- Intermediate gear in the train that turns a welding head round a pipe; two in series on each side, all alike.
- Datum: its stud's axis and its own back face.
- Runs on a 6 × 13 × 5 ball bearing whose inner ring stands still on the stud. The bearing lies from 0.5 to 5.5 mm in front of the back face. Behind it is a stud collar, 8.2 mm across.
- Meshes at module 1, 20°, with a 48-tooth gear at 53 mm and an equal idler at 58 mm, or with that idler and a 28-tooth pinion at 43 mm. All are 5.5 mm wide.
- Worst tooth force 190 N, in both directions; slow, greased.
- The head is lifted by hand, so mass counts.
- 800 a year.

The centre distances fix 58 teeth. At 190 N on a 5.5 mm face, with a form factor of 0.42, the tooth root sees about 82 MPa. Strength is easy; wear from both flanks working in turn is what counts, so I turn and hob 16MnCr5, then case-harden it and grind the bore.

The outer ring turns with the gear, so it is pressed into a 13 mm seat, 5 mm deep. A 0.5 mm lip behind it, open to 11.5 mm, stops the ring and clears the stud's collar.

Six 14 mm holes on a 17.5 mm radius take out about 40 g, or 160 g over the four gears. They leave 3.5 mm between holes and 3.25 mm under the tooth roots. Teeth are thinned by 0.06 mm for backlash.

The part in build123d (millimetres):

```python
"""Idler."""

import functools
import math
from build123d import *

def polar(radius, angle, origin=(0, 0)):
    return (origin[0] + radius * math.cos(math.radians(angle)), origin[1] + radius * math.sin(math.radians(angle)))


BEARING_FIT, BEARING_SLIP = 0.007, 0.01  # the ring of a ball bearing that turns is this tight (m5, N7), and the one that stands this loose (g5, H6)
LEAD_IN = 0.3  # chamfer at the mouth of each fit
BEARINGS = {684: (4, 5.6, 9, 4), 686: (6, 8.2, 13, 5), 688: (8, 10.6, 16, 5), 695: (5, 7.6, 13, 4)}  # bore, inner ring, outside, width
MODULE, BACKLASH = 1, 0.06
IDLER_TEETH = 58
GEAR_W = 5.5
GEAR_LIP_D = 11.5
IDLER_HOLES, IDLER_HOLE_D = [polar(17.5, 60 * k) for k in range(6)], 14


def front(z):
    return Plane.XY.offset(z)


def bores(plane, points, diameter, depth):
    with Locations(plane), Locations(*points):
        Cylinder(diameter / 2, depth, align=(Align.CENTER, Align.CENTER, Align.MAX), mode=Mode.SUBTRACT)


def seats(plane, points, diameter, depth):
    """Reamed or bored fits, with their lead-in."""
    bores(plane, points, diameter, depth)
    with Locations(plane), Locations(*points):
        Cone(diameter / 2, diameter / 2 + LEAD_IN, LEAD_IN, align=(Align.CENTER, Align.CENTER, Align.MAX), mode=Mode.SUBTRACT)


def bearing_seats(plane, points, number, turns=False):
    """turns: the seat turns against the load, and so holds its ring tight."""
    _, _, outside, width = BEARINGS[number]
    seats(plane, points, outside - BEARING_FIT if turns else outside + BEARING_SLIP, width)


def gear_outline(module, teeth, backlash):
    """Involute teeth of 20 degrees with full round roots; one points along +x."""
    pitch_r = module * teeth / 2
    base_r = pitch_r * math.cos(math.radians(20))

    def involute(radius):
        pressure = math.acos(min(base_r / radius, 1))
        return math.tan(pressure) - pressure

    def flank(radius, tooth, side):
        half = (math.pi * module / 2 - backlash) / (2 * pitch_r) + involute(pitch_r) - involute(radius)
        return polar(radius, 360 * tooth / teeth + side * math.degrees(half))

    radii, edges = (pitch_r - module, pitch_r, pitch_r + module), []
    for tooth in range(teeth):
        rising, falling = [flank(r, tooth, -1) for r in radii], [flank(r, tooth, 1) for r in reversed(radii)]
        root = polar(pitch_r - 1.25 * module, 360 * (tooth + 0.5) / teeth)
        edges += [Edge.make_three_point_arc(*rising), Edge.make_line(rising[2], falling[0]), Edge.make_three_point_arc(*falling),
                  Edge.make_three_point_arc(falling[2], root, flank(radii[0], tooth + 1, -1))]
    return Face(Wire(edges))


@functools.cache
def make_idler():
    with BuildPart() as idler:
        extrude(gear_outline(MODULE, IDLER_TEETH, BACKLASH), amount=GEAR_W, dir=(0, 0, 1))
        bearing_seats(front(GEAR_W), [(0, 0)], 686, turns=True)
        bores(front(GEAR_W), [(0, 0)], GEAR_LIP_D, GEAR_W)
        bores(front(GEAR_W), IDLER_HOLES, IDLER_HOLE_D, GEAR_W)
    return idler.part


result = make_idler()
```
